Please draw the small side window of a machine guard's hood. It keeps hands away from a robot arm while the operator looks in. Each cell has two, so 200 a year.

The opening is 150 wide and 385 high, between slotted aluminium bars. The bars above and below have slots 8.2 wide and 9 deep, and the pane slides into these from the front. In the uprights at both sides, rubber channels will be made to suit your thickness; they take 5 mm of the pane's edge. Bars and uprights meet at the four corners, and the pane should stay out of those joints.

Someone may lean on it with 100 N. It must not splinter if the arm's tool strikes it.

Splinters rule out glass and acrylic, so the pane is polycarbonate, routed from sheet.

Thickness follows from the push. With 100 N in the middle of a 150 mm span, 5 mm sheet bends about 0.18 × 100 × 150² / (2300 × 5³) = 1.4 mm. At 3 mm it would be 6.5 mm, and the pane would feel loose. Five millimetres also slides freely in the 8.2 mm slots.

The pane is 160 mm wide, which puts 5 mm into each rubber channel. It is 402 mm high: 8.5 mm into each slot, 0.5 mm short of the floor, so that it never jams between the bars. The corners have a radius of about 24 mm. That keeps them just clear of the joints between bars and uprights, and leaves 355 mm of straight edge for the channels. There are no holes, where cracks could start.

The model, in OpenSCAD:

```openscad
// Wing pane.

$fn = 96;

PROFILE = 30;
SLOT_DEPTH = 9;
GUARD_TOP = 1710;
OVERHANG = 180;
STUB_Z = 1280;
TOP_RAIL_Z = GUARD_TOP - PROFILE / 2;
STUB = OVERHANG - PROFILE;
PANE = 5;
PANE_GRIP = 5;
PANE_PLAY = 0.5;

module oblong(width, height, radius) {
    offset(r = radius)
        square([width - 2 * radius, height - 2 * radius], center = true);
}

// A pane for an opening of that size, which reaches so far into the grooves at its sides and at its upper and lower ends.
module pane(width, height, sides, ends) {
    linear_extrude(PANE)
        oblong(width + 2 * sides, height + 2 * ends, 1.75 * (sides + ends));
}

WING_PANE = [STUB, TOP_RAIL_Z - STUB_Z - PROFILE];

pane(WING_PANE[0], WING_PANE[1], PANE_GRIP, SLOT_DEPTH - PANE_PLAY);
```
